Design the large gear that forms the centrepiece of a toy robot's chest, seen through a clear shell. Heights count forward from its rear bearing face. It turns at about 50 rpm on a fixed snap peg, 5.7 mm across at the datum and 5.45 at 12 mm; the peg's barbs, 6.5 across, begin at 12.2 and end at 14.4. It meshes between 3.4 and 6.3 mm with two 12-tooth gears at 30.5 mm and three 20-tooth gears at 34.5 mm, all module 1, 20° and shifted 0.2. Centres are 0.5 mm wider than half the sum of the teeth, and the mates' tips come within 23.3 mm of this axis. The shell leaves 28 mm of height at the middle. It carries only friction, and 200,000 are made a year.

The centres give the teeth: 2 × (34.5 − 0.5) − 20 = 48. A flat gear of that size would look empty, so the middle rises into a hollow dome, 25.2 mm high in all, with two rings, three raised sectors with ribs, and arrows between them.

The dome starts at a radius of 22.7 mm, which keeps it 0.6 mm inside the tips of the mating gears. Its plain wall is 1.3 to 1.5 mm, close to the rim under the teeth, but the raised sectors and both rings are solid and about 2 mm thick, so the ABS cools more slowly there and may sink. Before the mould is cut, the core must be raised by 0.6 mm under the sectors, which brings them to about 1.5 mm. It must stop 1 mm inside their edges, or the wall would be only 0.8 mm where they step down to the plain dome; so it keeps 1.3 mm. The rings are narrow and can stay.

The hub is 12 mm long to steady so wide a gear. Its bore is 5.7 mm at the front and widens with the peg's draft, for 0.25 mm of play throughout. In front of it a well 7.4 mm across gives the barbs room to spring open, and it runs out through the top of the dome, so that a straight core can form it. The pin gate sits on the lip of that well.

The model, in FreeCAD:

```python
"""Chest gear."""

import math
import FreeCAD as App
import Part
from FreeCAD import Vector

THIN = 1.2  # wall round the well
BOSS_DRAFT = 0.6
LEAD = 0.3  # lead-in at the mouth of a bore


def tan(degrees):
    return math.tan(math.radians(degrees))


MODULE = 1
SHIFT = 0.2
ADDENDUM = 0.9
THINNING = 0.1
CHEST_TEETH = 48
BORE_D = 5.7
HUB_D = 8.2
CHEST_HUB_L = 12
TEETH_Z = 3.4
TEETH_W = 2.9
WELL_R, DOME_TOP, SECTORS, SECTOR_ANGLE = 3.7, 25.2, 3, 62
SECTOR_START, SECTOR_RIBS, SECTOR_RIB_ANGLE = 45, 4, 5
DOME_MARK = [(9.2, -1.3, 23.5), (12, 0, 22), (9.2, 1.3, 23.5)]  # an arrow between two sectors
AXIS = Vector(0, 0, 1)


def cone(at, d, z0, z1, draft=BOSS_DRAFT):
    """A round boss or core pin, d across at z0; it narrows toward z1, or widens if the draft is negative."""
    length = abs(z1 - z0)
    return Part.makeCone(d / 2, d / 2 - tan(draft) * length, length, Vector(*at, z0), Vector(0, 0, z1 - z0))


def lead_in(d, z, way=1, at=(0, 0), size=LEAD):
    """The chamfer at the mouth of an upright bore, which runs from z along way."""
    return cone(at, d + 2 * size, z, z + way * (size + 0.1), 45)


def half_tooth(module, teeth, shift, thinning, radius):
    """Half the angle that an involute tooth of 20 degrees takes up at a radius."""
    involute = lambda a: math.tan(a) - a
    pitch, angle = module * teeth / 2, math.radians(20)
    thick = module * (math.pi / 2 + 2 * shift * math.tan(angle)) - thinning
    return thick / (2 * pitch) + involute(angle) - involute(math.acos(min(pitch * math.cos(angle) / radius, 1)))


def toothed(module, teeth, shift, addendum, thinning):
    """The outline of a spur gear with rounded tips, one tooth on +X."""
    pitch = module * teeth / 2
    root, tip = pitch + module * (shift - 1.25), pitch + module * (shift + addendum)
    start = max(root, pitch * math.cos(math.radians(20)))
    edges = []
    for k in range(teeth):
        centre = 2 * math.pi * k / teeth
        spot = lambda r, a: Vector(r * math.cos(centre + a), r * math.sin(centre + a), 0)
        flank = [(r, half_tooth(module, teeth, shift, thinning, r)) for r in (start, (start + tip) / 2, tip)]
        rise, fall = [spot(r, -a) for r, a in flank], [spot(r, a) for r, a in flank[::-1]]
        gap = 2 * math.pi / teeth - flank[0][1]
        edges += [Part.Arc(*rise).toShape(),
                  Part.Arc(rise[-1], spot(tip + 0.1 * module, 0), fall[0]).toShape(),
                  Part.Arc(*fall).toShape(),
                  Part.Arc(fall[-1], spot(root - 0.1 * module, math.pi / teeth), spot(start, gap)).toShape()]
    return Part.Face(Part.Wire(edges))


def bore(length):
    return [cone((0, 0), BORE_D, length, 0, -BOSS_DRAFT), lead_in(BORE_D + 2 * length * tan(BOSS_DRAFT), 0)]


def lines(*points):
    """Straight edges through (radius, height) points."""
    return Part.makePolygon([Vector(r, 0, z) for r, z in points]).Edges


def arc(*points):
    """An arc through three (radius, height) points."""
    return [Part.Arc(*[Vector(r, 0, z) for r, z in points]).toShape()]


def spin(edges, start=0, angle=360):
    """A closed profile revolved about Z, from the angle start on."""
    profile = Part.Face(Part.Wire(edges)).rotated(Vector(0, 0, 0), AXIS, start)
    return profile.revolve(Vector(0, 0, 0), AXIS, angle)


def dome_room():
    return spin(
        lines((12.2, 19.7), (14.2, 18.2), (16.4, 16.6))
        + arc((16.4, 16.6), (19.6, 11.6), (21.4, TEETH_Z + TEETH_W))
        + lines((21.4, TEETH_Z + TEETH_W), (21.6, TEETH_Z), (21.6, 0), (HUB_D / 2 - 0.05, 0), (HUB_D / 2 + 0.1, CHEST_HUB_L - 2.2),
                (WELL_R + THIN, CHEST_HUB_L - 1), (WELL_R + THIN + 0.3, 22.8))
        + arc((WELL_R + THIN + 0.3, 22.8), (8.8, 21.6), (12.2, 19.7)))


face = TEETH_Z + TEETH_W
teeth = toothed(MODULE, CHEST_TEETH, SHIFT, ADDENDUM, THINNING).translated(Vector(0, 0, TEETH_Z)).extrude(Vector(0, 0, TEETH_W))

# the dome with its two rings
dome = spin(
    lines((5, 24.3), (4.8, DOME_TOP), (0, DOME_TOP), (0, 0), (HUB_D / 2 + 0.3, 0), (HUB_D / 2 + 0.3, face - 1), (22.7, face - 1), (22.7, face))
    + arc((22.7, face), (20.9, 12.2), (17.7, 17.3))
    + lines((17.7, 17.3), (17.3, 18.5), (16.2, 19), (15.8, 18.8), (14.6, 19.6), (14.2, 21.1), (13, 21.6), (12.6, 21.1))
    + arc((12.6, 21.1), (8.9, 23.1), (5, 24.3)))
gear = teeth.fuse(dome)

mark = Part.Face(Part.makePolygon([Vector(*p) for p in DOME_MARK + DOME_MARK[:1]])).extrude(Vector(0, 0, -1))
for k in range(SECTORS):  # raised sectors with a step and a fan of ribs on each, and an arrow between them
    start = SECTOR_START + 360 * k / SECTORS
    sector = lines((6.4, 23.3), (12.4, 20.6), (12.3, 22), (9.6, 23.5), (9.4, 23.2), (8.6, 23.6), (8.5, 24), (6.5, 24.6), (6.4, 23.3))
    gear = gear.fuse(spin(sector, start, SECTOR_ANGLE))
    for n in range(SECTOR_RIBS):
        rib = lines((9.9, 23), (12, 21.8), (11.95, 22.5), (9.95, 23.6), (9.9, 23))
        rib_start = start + SECTOR_ANGLE * (n + 1) / (SECTOR_RIBS + 1) - SECTOR_RIB_ANGLE / 2
        gear = gear.fuse(spin(rib, rib_start, SECTOR_RIB_ANGLE))
    gear = gear.fuse(mark.rotated(Vector(0, 0, 0), AXIS, start + (SECTOR_ANGLE + 360 / SECTORS) / 2))
gear = gear.removeSplitter()

well = cone((0, 0), 2 * WELL_R, CHEST_HUB_L, DOME_TOP, -BOSS_DRAFT)
for tool in [dome_room(), well] + bore(CHEST_HUB_L):
    gear = gear.cut(tool)

result = gear.removeSplitter()
Part.show(result)
```
